We need the lid over a toy's two gear trains. It carries the free ends of four 2 mm shafts and keeps the gears in their tracks.

Datum: the main shaft's axis in the gearbox's mid-plane; x outward, places as (back, up), in mm. The cover sits on a plate at x = 5.6.
- Shaft ends: (0, 0) at x = 27.4; (0, 17.3) and (5, 8.7) at 24.1; (10, 0) at 14.4.
- Last gear faces on those three: x = 18.4, 20.8 and 7.7. Wheels are 15.6 across.
- Output pinion on the main shaft: 7.5 across, x = 21.3 to 25.6. It meshes from above with a toothed ring whose tips lie 2.6 below the axis. Tooth load is 13 N.
- Also under the lid: a wheel on the main shaft, x = 18.8 to 21.3, and the motors' pinions, at (10, 17.3), 7.2 across, up to x = 14, and at (-10, 17.3), 6.2 across, up to x = 16.2.
- 2.2 screws into the case: (-13, 2) and (0, 29.7).
- Torso: a screw at (0, 9.4), seat x = 27; a 2.6 hole at (12, 4.5), face x = 22.9.

The gears are greased. 100,000 a year.

The pinion has to reach the ring below it, so the cover is a box with an open underside. It is moulded in ABS, with side walls of 1.3 and an end wall of 1.4.

Inside, 4.1 bosses come down to x = 18.6, 20.9 and 7.8. They stop 0.1 to 0.2 short of the gears and are bored 2.05 for the shafts, so each boss is both the shaft's seat and a thrust face.

A hood, 12 across outside and 9.6 inside, covers the output pinion and holds the main shaft's end. About 10 N of the tooth load lands there: 10/(2 x 1.6) = 3 MPa, which ABS carries.

The open edge lies 1.85 below the axis at the hood's end, and stays about 0.5 above the ring's teeth where it crosses them. It leans 3°, because the mould's halves shut on each other there. Two lugs take the case's screws. A 4.6 boss and a 2.5 pin locate the torso, and a rib ties that boss to the nearest shaft's seat.

The model, in FreeCAD:

```python
"""Gear cover. x points outward and y backward; the main shaft's axis lies at y = 0, z = 69."""

import FreeCAD as App
import Part
from FreeCAD import Vector
from math import cos, radians, sin, tan

X = Vector(1, 0, 0)
DRAFT = 0.6
SHUT_OFF = 3  # the lean of an opening's edge where the mould's halves shut on each other
SHUT_LEAN = tan(radians(SHUT_OFF))
WALL = 1.5
ROOT_R = 0.65  # in the corner between two walls
PLAY = 0.2  # of a running fit
CLOSE = 0.1  # at a thrust face; held to 0.03
PILOT = 1.8
CLEAR = 2.4
BOSS = 4.6
PIN_D = 2.5  # locating pins
MODULE = 0.5
PINION = 10
WHEEL = 30
SHAFT_D = 2
CENTRES = MODULE * (PINION + WHEEL) / 2
WHEEL_W = 1.8
PINION_W = 2.6
GATE_SINK = 0.5
CASE_X = 4.1
COVER_X = 22.9
NOSE_X = 27.2
WALK_X = 7.7
TURN_FIRST_X = 14
TURN_SECOND_X = 16.4
TIE, DOWEL, TIE_X = (0, 78.4), (12, 73.5), 27  # where the torso is screwed and pinned to the gearbox


def step(place, angle, distance=CENTRES):
    return place[0] + distance * cos(radians(angle)), place[1] + distance * sin(radians(angle))


CRANK_1 = (0, 69)
SHAFT_C = step(CRANK_1, 0)
SHAFT_B = step(CRANK_1, 60)
SHAFT_A = step(SHAFT_B, 120)
COVER_SCREWS = [(-13, 71), (0, 98.7)]
COVER_FOOT = [(-25, 50), (25, 50), (25, 67.85), (6, 67.15), (-25, 67.15)]  # y, z at the hood's end; it rises where it crosses the toothed ring


def peg(start, way, d, length, draft=DRAFT):
    """A round boss or pin, d across at its start, that narrows by the draft."""
    if not draft:
        return Part.makeCylinder(d / 2, length, start, way)
    end = d - 2 * length * tan(radians(draft))
    return Part.makeCone(d / 2, end / 2, length, start, way)


def dowel(start, way, d, length):
    """A pin with a lead-in at its tip."""
    return [peg(start, way, d, length - 0.3, 0), peg(start + way * (length - 0.3), way, d, 0.3, 45)]


def box(us, vs):
    return [(us[0], vs[0]), (us[1], vs[0]), (us[1], vs[1]), (us[0], vs[1])]


def outline(x, corners, r=0, inset=0):
    """A closed wire at x through the corners, counterclockwise in y and z, which are rounded by r; the rounded line is then moved inward by the inset."""
    points = [Vector(x, *corner) for corner in corners]
    if not r:
        return Part.makePolygon(points + points[:1])
    rounds = []
    for before, point, after in zip(points[-1:] + points[:-1], points, points[1:] + points[:1]):
        come, go = (point - before).normalize(), (after - point).normalize()
        in_come, in_go = X.cross(come), X.cross(go)
        in_middle = (in_come + in_go).normalize()
        half = come.getAngle(go) / 2
        side = 1 if come.cross(go).x > 0 else -1  # -1 at a hollow corner
        rounds.append((
            point - come * (r * tan(half)) + in_come * inset,
            point + in_middle * (side * r * (1 / cos(half) - 1) + inset),
            point + go * (r * tan(half)) + in_go * inset,
        ))
    edges = []
    for (start, middle, end), following in zip(rounds, rounds[1:] + rounds[:1]):
        edges.append(Part.Arc(start, middle, end).toShape())
        edges.append(Part.LineSegment(end, following[0]).toShape())
    return Part.Wire(edges)


def pad(x, corners, depth, r=0):
    """An outline at x, extruded outward."""
    return Part.Face(outline(x, corners, r)).extrude(X * depth)


def end_edges(shape, x):
    """The edges of the end face at x."""
    return [edge for edge in shape.Edges if edge.CenterOfMass.x > x - 0.01]


def cover_outline(x, wall):
    corners = [(-9.9, 58), (19.7, 58), (19.7, 74), (15.4, 80), (15.4, 91), (5.5, 96.2), (-5.5, 96.2), (-15.4, 91), (-15.4, 81), (-9.9, 76)]
    return outline(x, corners, 2.5, wall)


def cover_block(start, end, wall):
    """The cover's outline, less the wall, from start to end with draft."""
    narrowing = (end - start) * tan(radians(DRAFT))
    return Part.makeLoft([cover_outline(start, wall), cover_outline(end, wall + narrowing)], True, True)


def under_cover():
    """The air under the gear cover, which is open over the toothed ring. Its edge leans, as the mould's halves shut on each other there."""
    foot = Part.Face(outline(0, [(y, z - NOSE_X * SHUT_LEAN) for y, z in COVER_FOOT]))
    return foot.extrude(Vector(30, 0, 30 * SHUT_LEAN))


face, stack = CASE_X + WALL, WHEEL_W + PINION_W
bosses = [(SHAFT_A, TURN_FIRST_X + stack + PLAY, 24.4), (SHAFT_B, TURN_SECOND_X + stack + CLOSE, 24.4), (SHAFT_C, WALK_X + CLOSE, 14.8)]  # place, thrust face, floor of the seat

room = cover_block(face, COVER_X - 1.4, 1.3)
room = room.makeFillet(ROOT_R, end_edges(room, COVER_X - 1.4))
room = room.fuse(peg(Vector(COVER_X - 1.4, *CRANK_1), X, 9.6, NOSE_X - COVER_X, 1)).removeSplitter()
room = room.makeFillet(ROOT_R, end_edges(room, NOSE_X - 1.4))

cover = cover_block(face, COVER_X, 0)
cover = cover.makeFillet(ROOT_R + 1.3, end_edges(cover, COVER_X))
cover = cover.fuse(peg(Vector(COVER_X - 0.5, *CRANK_1), X, 12, NOSE_X - COVER_X + 0.5, 1)).removeSplitter()  # hood over the turning pinion
cover = cover.makeFillet(ROOT_R, [edge for edge in cover.Edges if edge.isClosed()])  # the circles at the hood's root and end
cover = cover.cut(room)

# a groove round the pinion's thrust collar clears its gate
groove = peg(Vector(NOSE_X - 1.4, *CRANK_1), X, 5.6, GATE_SINK, 0)
groove = groove.cut(peg(Vector(NOSE_X - 1.4, *CRANK_1), X, 3, GATE_SINK, 0))
cover = cover.cut(groove)

added, bores = [], []
for (y, z), ys, zs in zip(COVER_SCREWS, ((-15.6, -9.4), (-2.7, 2.7)), ((68.2, 73.8), (95.5, 101.3))):
    added.append(pad(face, box(ys, zs), WALL, r=0.4))
    bores.append(peg(Vector(face, y, z), X, CLEAR, WALL, 0))
for place, end, _ in bosses:  # they keep the gears in their tracks
    added.append(peg(Vector(COVER_X - 1, *place), -X, 4.1, COVER_X - 1 - end))
for place in (SHAFT_A, SHAFT_B):
    added.append(peg(Vector(COVER_X, *place), X, 4.2, 2.5))
added.append(pad(COVER_X, [(TIE[0], TIE[1] - 1.2), (SHAFT_B[0], SHAFT_B[1] - 1.2), (SHAFT_B[0], SHAFT_B[1] + 1.2), (TIE[0], TIE[1] + 1.2)], 2.5))
added.append(peg(Vector(NOSE_X, *CRANK_1), X, 4.2, 1.5))
added.append(peg(Vector(COVER_X, *TIE), X, BOSS, TIE_X - COVER_X))
added += dowel(Vector(COVER_X, *DOWEL), X, PIN_D, 3)
cover = cover.multiFuse(added).removeSplitter()

cover = cover.cut(under_cover())
bores.append(peg(Vector(TIE_X, *TIE), -X, PILOT, 5.6))
for place, start, end in (*bosses, (CRANK_1, NOSE_X - 1.4, NOSE_X + 0.5)):
    bores.append(peg(Vector(start, *place), X, SHAFT_D + 0.05, end - start, 0))
for bore in bores:
    cover = cover.cut(bore)

result = cover.removeSplitter()
Part.show(result)
```
